This part turns the small growth of a piezo stack into a larger push between two rings of a scanning stage. 400 a year.

- Stack with end piece: 5 × 5 × 62 mm, growing 54 µm. Datum: the middle of its axis.
- Output: at least 250 µm between two feet, at right angles to the stack, moving apart as it grows.
- The stack must always be squeezed, with about 380 N at rest. An M3 cone-point screw at one end sets this and moves each foot outward by 0.3 mm.
- After that, each foot sits over two M3 threads, 6 mm apart along the stack and 6.5 mm from its axis. The feet lie in slots 12.1 mm wide and 0.5 mm deep, which run 15 mm to each side of the stack's axis and have corners of radius 5.5 mm, and the rings need some adjustment along the push.
- Only the feet may touch the rings.
- Two strain gauges, 3.2 × 2.4 mm, need one place that stretches and one that is compressed.
- External load 25 N; −20 to 80 °C, no lubricant.

A gain of about five without lubricant points to a flexure. Two end blocks hold the stack, and four arms join them to two pads. The arms' hinges are offset by 2.2 mm over 19.6 mm, an ideal ratio of 8.9. Hinge losses should leave about 5.6, or 300 µm, still to be tested.

The hinges are 0.85 mm thick and 4 mm long, which also gives the gauges room. With preload and stroke they bend to about 196,000 × 0.85 × (0.45 / 19.6) / 8 = 480 MPa, more at the roots. That calls for aged 17-4PH.

The profile is wire-cut from a milled, tapped and aged blank, 5 mm thick above its feet. Feet 12 mm wide and 1 mm high keep the arms 0.5 mm above the rings. Once preloaded they end 10.3 mm from the axis, where the rounded slots are only 11.98 mm wide, so sharp outer corners would catch by 0.01 mm a side, and by 0.08 mm at the end of the adjustment. These four corners are therefore chamfered by 1 mm, which leaves 0.05 mm a side even at the end of the adjustment.

The mounting holes are cut 6.2 mm from the axis, so preloading brings them to 6.5. They are 3.8 mm across for adjustment. Seats 5.2 mm wide and 1 mm deep centre the stack.

CAD program (CadQuery, mm):

```python
"""Push frame."""

import math

import cadquery as cq

GAP = 0.5  # round what moves
ROOT_R = 1
STOP = 0.5  # in an overload the rings meet across this slot, beyond the stroke and its drift at -20 C
STACK = 5
LONG_STACK = 54
END_PIECE = 8
SEAT_W, SEAT_DEPTH, END_PLAY = 5.2, 1, 0.2  # seats in the end blocks centre the stack and keep the end piece from turning
PAD_SET = 0.3  # preloading moves each pad by this; the frame is drawn as cut, before that
HINGE_L, HINGE_R, HINGE_AT, RIB, END_BLOCK = 4, 0.3, 3.8, 0.6, 6.5
DRIVE_HINGE = 0.85
PUSH_BOW = 2.2
DRIVE_T = 5
DRIVE_PAD = 13
DRIVE_REACH = 10
PAD_HOLES, PAD_SPAN = 6, 13
FOOT_W = 12
FOOT_CHAMFER = 1  # clears the rounded corners of the rings' slots
KEY_DEPTH = 0.5
M3 = 3
CLEAR = {M3: 3.8}  # the wide M3 holes let each ring be set midway between its stops
FOOT_H = KEY_DEPTH + GAP


def about_x(half):
    return [(x, -y, *r) for x, y, *r in reversed(half)] + half


def about_y(half):
    return half + [(-x, y, *r) for x, y, *r in reversed(half)]


def all_round(quarter):
    return about_y(about_x(quarter))


def seat_at(stack):
    return (stack + END_PIECE + END_PLAY) / 2


def pad_at(bow):
    """Inner face of a pad. A pull frame's pads close on the stack by the preload and half the way to the stop."""
    return STACK / 2 + GAP + (PAD_SET + STOP / 2 if bow < 0 else 0)


def arm_ends(stack, pad, bow):
    """Where an amplifier's arm leaves the pad, and where it meets the end block."""
    return (pad / 2, HINGE_AT + max(-bow, 0)), (seat_at(stack) - SEAT_DEPTH, HINGE_AT + max(bow, 0))


def bridge(stack, pad, bow, hinge, reach):
    """Outline and window of an amplifier: two pads, two end blocks and four arms between leaf hinges.
    With a positive bow the stack drives the pads apart, with a negative one together"""
    (p, at_pad), (w, at_end) = arm_ends(stack, pad, bow)
    t, r, rib = hinge / 2, HINGE_R, hinge / 2 + RIB

    def arm(s):
        return [(w, at_end + s * t, r), (w - HINGE_L, at_end + s * t, r), (w - HINGE_L, at_end + s * rib, 0),
                (p + HINGE_L, at_pad + s * rib, 0), (p + HINGE_L, at_pad + s * t, r), (p, at_pad + s * t, r)]

    return (all_round([(w + END_BLOCK, at_end + rib, ROOT_R), (w, at_end + rib, 0), *arm(1), (p, reach, 0)]),
            all_round([(w + SEAT_DEPTH, SEAT_W / 2, 0), (w, SEAT_W / 2, 0), *arm(-1), (p, pad_at(bow), 0)]))


PUSH = LONG_STACK, DRIVE_PAD, PUSH_BOW, DRIVE_HINGE, DRIVE_REACH
PUSH_HOLES = all_round([(PAD_HOLES / 2, PAD_SPAN / 2 - PAD_SET)])  # in line once preloaded


def profile(corners, thickness):
    """A polygon with a radius at each corner, as a plate about the XY plane."""
    plate = (
        cq.Workplane("XY", origin=(0, 0, -thickness / 2))
        .polyline([(x, y) for x, y, _ in corners])
        .close()
        .extrude(thickness)
    )
    for radius in sorted({r for *_, r in corners if r > 0}):
        points = [(x, y) for x, y, r in corners if r == radius]
        plate = (
            plate.edges("|Z")
            .filter(lambda e: any(math.dist((e.Center().x, e.Center().y), p) < 1e-3 for p in points))
            .fillet(radius)
        )
    return plate


def amplifier(sizes, thickness):
    outline, window = bridge(*sizes)
    screw = (  # for the preload screw
        cq.Workplane("YZ", origin=(seat_at(sizes[0]), 0, 0))
        .circle(M3 / 2)
        .extrude(END_BLOCK)
    )
    return profile(outline, thickness).cut(profile(window, thickness)).cut(screw)


sizes = PUSH
holes = PUSH_HOLES

body = amplifier(sizes, DRIVE_T)
pad = pad_at(sizes[2])
feet = (  # feet keep arms and stack off the rings
    cq.Workplane("XY", origin=(0, 0, -DRIVE_T / 2))
    .pushPoints([(0, (DRIVE_REACH + pad) / 2), (0, -(DRIVE_REACH + pad) / 2)])
    .rect(FOOT_W, DRIVE_REACH - pad)
    .extrude(-FOOT_H)
    .edges("|Z and (<Y or >Y)")  # the four outer corners
    .chamfer(FOOT_CHAMFER)
)
frame = (
    body.union(feet)
    .copyWorkplane(cq.Workplane("XY", origin=(0, 0, DRIVE_T / 2)))
    .pushPoints(holes)
    .hole(CLEAR[M3])
)

result = frame
```
